A rubber seal lip in a conveyor bearing needs protection from fibres and knocks, and the washer that carries it has to be held in place. One part does both, on each side of 50,000 bearings a year. From the bearing's centre plane, the washer's rim lies with its outer face at 5.4 mm, in a 40.8 mm recess of the outer ring. The recess has an undercut, 41.4 mm across, from 5.35 to 6.45 mm; from there it narrows at 45° and is back to 40.8 mm at 6.75 mm. The lip reaches out to 9.6 mm and needs room to lift. The inner ring turns inside, 28 mm across, and a collar of 33 mm turns with it from 13.15 mm outward.

Thin steel can be both a stiff cover and its own fastener. The guard is DC01 strip, 0.38 mm thick, blanked, drawn, pierced and zinc plated.

The rim leaves the press standing upright and drops into the 40.8 mm recess. Its edge is then rolled inward, which swells the rim into a bead of 0.75 mm radius that reaches into the 41.4 mm undercut. The floor beside the bead presses on the washer, so nothing else is needed to hold the seal.

The dish rises to 11.7 mm. That leaves 1.7 mm inside for the lip to lift and 1.4 mm outside to the turning collar. The 28.8 mm hole runs 0.4 mm clear of the inner ring, close enough to hinder fibres without touching. Between wall and face the dish is bevelled.

The part in CadQuery (millimetres):

```python
"""Seal guard. A dished cover. Its rim stands upright until it is rolled to a bead in the outer ring's undercut."""

from math import atan2, cos, degrees, radians, sin, tan
import cadquery as cq

GUARD_D = 37.8
GUARD_KNEE = 9.3
GUARD_FLAT_D = 32.4
GUARD_Z = 11.7
BEAD_R = 0.75
SHEET = 0.38
DRAW_R = 1
GUARD_HOLE = 28.8
SEAL_Z = 5
UNDERCUT_D = 41.4

half, curl = SHEET / 2, 225
wall, floor, bead = GUARD_D / 2 - half, SEAL_Z + SHEET + half, BEAD_R - half
slope = degrees(atan2(GUARD_Z - half - GUARD_KNEE, wall - GUARD_FLAT_D / 2))


def bend(x, z, radius, start, end):
    """Start, middle and end of an arc about (x, z), angles in degrees."""
    return [(x + radius * cos(radians(a)), z + radius * sin(radians(a)))
            for a in (start, (start + end) / 2, end)]


def face(side):
    """The bends of one face of the sheet, from the hole to the rim: side 1 is the upper face, -1 the lower."""
    draw, roll = DRAW_R + side * half, bead - side * half
    return [
        bend(GUARD_FLAT_D / 2 - DRAW_R * tan(radians(slope / 2)), GUARD_Z - half - DRAW_R, draw, 90, 90 - slope),
        bend(wall - DRAW_R, GUARD_KNEE - DRAW_R * tan(radians((90 - slope) / 2)), draw, 90 - slope, 0),
        bend(wall + bead, floor + bead, roll, 180, 270),
        bend(UNDERCUT_D / 2 - BEAD_R, floor + bead, roll, 270, 270 + curl),
    ]


section = cq.Workplane("XZ").moveTo(GUARD_HOLE / 2, GUARD_Z)
for start, middle, end in face(1):
    section = section.lineTo(*start).threePointArc(middle, end)
for start, middle, end in reversed(face(-1)):
    section = section.lineTo(*end).threePointArc(middle, start)

result = section.lineTo(GUARD_HOLE / 2, GUARD_Z - SHEET).close().revolve(360, (0, 0, 0), (0, 1, 0))
```
